- Thin leads pass through holes in two aluminium plates above a drone's camera, and this piece keeps them off the cut edges.
- Each plate is 2 mm thick with a 12.8 mm laser-cut hole. Datum: the plate's underside.
- Under one plate a motor's flat face lies directly against the datum, across the hole. The piece must not lift it.
- Above either plate at least 5 mm is free, except that three heads of the motor's screws, 2 mm high, stand round one hole and come within 8.1 mm of its axis.
- The busiest hole passes four leads of 2.2 mm. One lies with its centre 4.1 mm from the hole's axis.
- Three of the leads twist as the camera turns 150 degrees each way, for the life of the aircraft.
- Outdoor air and vibration; no load beyond the leads' rubbing.
- 200 a year.

The bush can only be held from above, because a motor closes the hole from below. It is therefore a short sleeve with a flange on the upper side.

The sleeve is 12.6 mm across, an easy fit in the 12.8 mm hole, and bonded there. It stops 0.2 mm above the plate's underside, so the motor still seats on metal. The flange is 14.8 mm across and 1 mm thick, well inside the 5 mm of free height, and it covers the upper edge where the leads bend over. Its radius of 7.4 mm clears the screw heads by 0.7 mm.

Walls of 1 mm leave a bore of 10.6 mm. The outermost lead reaches 4.1 + 1.1 = 5.2 mm from the axis, just inside the 5.3 mm radius. A thicker wall would pinch it.

PA12 is softer than the plate's cut edge. Such a small ring is printed in powder among larger pieces. Straight from the powder it is grainy, though, and square edges at the mouths of the bore would chafe insulation that moves there for years. Both mouths therefore have a radius of 0.5 mm, half the sleeve's wall, and the printed rings are vapour-smoothed. Adhesive holds less well on the smoothed skin, so the sleeve's outside is roughened before it is bonded.

CAD program (CadQuery, mm):

```python
"""Yaw lead bush."""

import cadquery as cq

LINER_WALL = 1
GIMBAL_PLATE_T = 2
LINER_HOLE = 12.8
MOUTH_R = 0.5  # the leads bend and twist over both mouths; the print is vapour-smoothed as well

body, flange, top = LINER_HOLE - 0.2, LINER_HOLE + 2 * LINER_WALL, GIMBAL_PLATE_T + LINER_WALL
bore = body - 2 * LINER_WALL

bush = (
    cq.Workplane("XZ")
    .polyline([
        (bore / 2, 0.2),
        (body / 2, 0.2),
        (body / 2, GIMBAL_PLATE_T),
        (flange / 2, GIMBAL_PLATE_T),
        (flange / 2, top),
        (bore / 2, top),
    ])
    .close()
    .revolve(360, (0, 0, 0), (0, 1, 0))
    .edges(cq.selectors.RadiusNthSelector(0))
    .fillet(MOUTH_R)
)

result = bush
```
